Inside a drone motor, two 6001 bearings carry a 12 mm shaft. Their inner rings, 17.1 mm across, must be held exactly 14 mm apart while an end screw clamps the whole stack with about 4 kN. The outer rings and seals must not be touched.

Between the bearings the housing narrows to a lip with a 24 mm bore, which runs from the lower bearing's face up to 12.1 mm above it. The part is dropped in from above onto the lower bearing, before the upper bearing and well before the shaft. It must then stay central, so that the shaft finds its way through. It spins at up to 4,500 rpm in damp air. We need 800 a year.

The job is a sleeve with one addition, turned complete from 303 stainless bar, which machines well and doesn't rust in damp air.

It is 14 mm long, with a 12.2 mm bore that passes the shaft freely. The outside is 15 mm, so the end faces bear only on the 17.1 mm inner rings. Inside the 0.3 mm edge chamfers each face has 46 mm², but the rounded corners of the bearings' bores can take up to 0.6 mm, so contact may start only at 13.2 mm across. That leaves 26 mm², and 4 kN makes 154 MPa there, still safe for this steel, which yields at 190 MPa or more.

A plain sleeve could slide sideways on the lower bearing until the shaft met its edge. A collar 23.5 mm across and 1.5 mm thick prevents that. It sits at half the height of the housing's lip and has 0.25 mm of clearance all round in the 24 mm bore. Once the shaft is in and the stack is clamped, the collar turns free of the housing.

The part in CadQuery (millimetres):

```python
"""Bearing spacer."""

import cadquery as cq

BROKEN_EDGE = 0.3
BEARING = (12, 28, 8)
BEARING_Z = (6, 28)
PRELOAD_H = 1.4
PRELOAD_SHIM = (28, 20, 0.5)
SPACER_D = 15
SPACER_PILOT = (23.5, 1.5)


def tube_section(outer, bore, length, edge=BROKEN_EDGE):
    o, b = outer / 2, bore / 2
    return [(b, 0), (o - edge, 0), (o, edge), (o, length - edge), (o - edge, length), (b, length)]


LIP_FOOT = BEARING_Z[0] + BEARING[2]
LIP_TOP = BEARING_Z[1] - PRELOAD_H - PRELOAD_SHIM[2]
BEARING_SPACER = tube_section(SPACER_D, 12.2, BEARING_Z[1] - LIP_FOOT)
PILOT_Z = (LIP_TOP - LIP_FOOT) / 2  # a collar there centres the spacer in the housing's lip until the shaft comes
BEARING_SPACER[3:3] = [
    (SPACER_D / 2, PILOT_Z),
    (SPACER_PILOT[0] / 2, PILOT_Z),
    (SPACER_PILOT[0] / 2, PILOT_Z + SPACER_PILOT[1]),
    (SPACER_D / 2, PILOT_Z + SPACER_PILOT[1]),
]

result = (
    cq.Workplane("XZ")
    .polyline(BEARING_SPACER)
    .close()
    .revolve(360, (0, 0, 0), (0, 1, 0))
)
```
